A toggle clamp's handle has two side plates, mirror images, welded to a flat paddle inside a soft grip. Design the near one.

The datum is the pivot on the clamp's arm, with the link's pivot 21.8 mm along the x axis. Pins are 5.96 mm. At both pivots the plate's inner face must lie 3.01 mm from the middle plane; inside the grip the two plates touch on that plane.

When shut, the plate lands on an eye of 6.75 mm radius centred at x 35.7, y 1.7 mm. When open, its own eye rests in a saddle of 6.75 mm radius centred on the datum, and its lower edge must clear that other eye, which then lies at x 12.3, y -10.3 mm. The grip's axis rises at 11° to x. Its mouth is 44 mm along that axis, which passes 4 mm above the datum. The paddle, 15.5 x 2.66 mm in section, takes the plates in its slot from 14 to 36 mm inside the mouth.

A hand may push with 400 N, 50 mm inside the mouth. Build 2,000 a year.

Two 3.42 mm plates make a neck about 9.2 mm deep. There 400 N on a 54.4 mm lever gives 226 MPa. Further in, 20 mm from the load, tang and paddle together see 400 x 20 / 23.2 mm³ = 345 MPa, so the plate is S355.

A laser-cut blank with one joggle needs no press tool at this volume. The joggle starts 29.5 mm from the datum and slopes at only 17°, which leaves room for the brake's die, and it reaches the middle plane before the grip's mouth.

A flat edge 8.5 mm above the pivot line lands on the rear eye and forms the closed stop. The tang tapers from 9.2 mm deep at the mouth to 2.66 mm at its end, where it finishes flush with the paddle and can be welded along the slot. The 6 mm holes are reamed after welding, in line with the other plate's, then the handle is zinc plated.

The part in FreeCAD (millimetres):

```python
"""Near handle, about B, with C on the x axis and the middle plane at z = 0.

The clamp's pivots are A: arm on base, B: handle on arm, C: link on handle, D: link on base.
"""

import FreeCAD as App
import Part
from FreeCAD import Vector
from math import acos, atan2, cos, radians, sin, sqrt, tan

THIN = 2.66
THICK, THICK_R = 3.42, 3.5  # sheet and bend radius of the clamp's outer layer: base and handle
AD = 32
BC = 21.8
CD = 14
EYE_R, WAIST_R, CORNER_R = 6.75, 9, 3
OVER_CENTRE = 7  # degrees between handle and link when shut, which puts C 1 mm past centre
PIVOT_HOLE = 6
PLAY = 0.35
CHEEK = THIN + PLAY  # inner face of the outer layer, from the middle plane
HANDLE_JOGGLE = (29.5, CHEEK, 0, 17)  # drawn out to clear the brake's die
HANDLE_KNEE = (29, 18.5)  # flat plates need a deeper neck and grip than a pressed handle
GRIP_SLOPE, GRIP_START, GRIP_LIFT = 11, 44, 4
TANG = [(0, 4.6), (14, 3.3), (36, THIN / 2)]  # place and half height
PADDLE_TO = 53
GRIP_PLACE = (
    App.Placement(Vector(0, 0, 0), App.Rotation(Vector(0, 0, 1), GRIP_SLOPE))
    * App.Placement(Vector(GRIP_START, GRIP_LIFT, 0), App.Rotation())
)


def fillet_nearest(shape, point, radius):
    """Round the edge whose middle lies nearest to the point."""
    edge = min(shape.Edges, key=lambda e: e.CenterOfMass.distanceToPoint(point))
    return shape.makeFillet(radius, [edge])


def joggled_plate(start, joggle, end, sheet, bend_r):
    """A wide plate that steps down sideways, with bend_r inside its bends."""
    at, first, second, angle = joggle
    run = abs(second - first) / tan(radians(angle))
    shift = sheet / 2 * tan(radians(angle / 2))  # of the corners of either face, from the middle line's
    under = [(at - shift, first), (at + run - shift, second)]
    over = [(at + run + shift, second + sheet), (at + shift, first + sheet)]
    outline = [(start, first), *under, (end, second), (end, second + sheet), *over, (start, first + sheet), (start, first)]
    profile = Part.makePolygon([Vector(x, -AD, z) for x, z in outline])
    plate = Part.Face(profile).extrude(Vector(0, 2 * AD, 0))
    for (x, z), radius in zip(under + over, (bend_r, bend_r + sheet, bend_r, bend_r + sheet)):
        plate = fillet_nearest(plate, Vector(x, 0, z), radius)
    return plate


def handle_blank(height):
    """The flat outline of the handle with its pivot holes, as a prism."""
    shut = Vector(BC + CD * cos(radians(OVER_CENTRE)), CD * sin(radians(OVER_CENTRE)), 0)  # where D lies: the neck lands on its ears and eyes
    knee, seat = Vector(*HANDLE_KNEE, 0), shut.y + EYE_R
    back_angle = atan2(knee.y, knee.x) + acos(EYE_R / knee.Length)
    back = Vector(EYE_R * cos(back_angle), EYE_R * sin(back_angle), 0)
    waist = Vector(BC / 2, -sqrt((EYE_R + WAIST_R)**2 - (BC / 2)**2), 0)
    touch = waist * (EYE_R / (EYE_R + WAIST_R))  # where the eye runs into the waist
    far_touch = Vector(BC - touch.x, touch.y, 0)
    front = Vector(BC + EYE_R, 0, 0)
    corner = Vector(BC + EYE_R, seat, 0)
    tang = [GRIP_PLACE.multVec(Vector(x, s * y, 0)) for s in (-1, 1) for x, y in TANG[::-s]]
    arcs = [
        Part.Arc(back, Vector(-EYE_R, 0, 0), touch).toShape(),
        Part.Arc(touch, Vector(BC / 2, waist.y + WAIST_R, 0), far_touch).toShape(),
        Part.Arc(far_touch, Vector(BC, -EYE_R, 0), front).toShape(),
    ]
    lines = Part.makePolygon([front, corner, Vector(shut.x + CORNER_R, seat, 0), *tang, knee, back])
    blank = Part.Face(Part.Wire(arcs + lines.Edges)).extrude(Vector(0, 0, height))
    middle = Vector(0, 0, height / 2)
    blank = fillet_nearest(blank, corner + middle, CORNER_R)
    blank = fillet_nearest(blank, knee + middle, 2 * EYE_R)
    for x in (0, BC):
        blank = blank.cut(Part.makeCylinder(PIVOT_HOLE / 2, height, Vector(x, 0, 0)))
    return blank


plate = joggled_plate(-2 * EYE_R, HANDLE_JOGGLE, GRIP_START + PADDLE_TO, THICK, THICK_R)
handle = plate.common(handle_blank(CHEEK + THICK))

result = handle
Part.show(result)
```
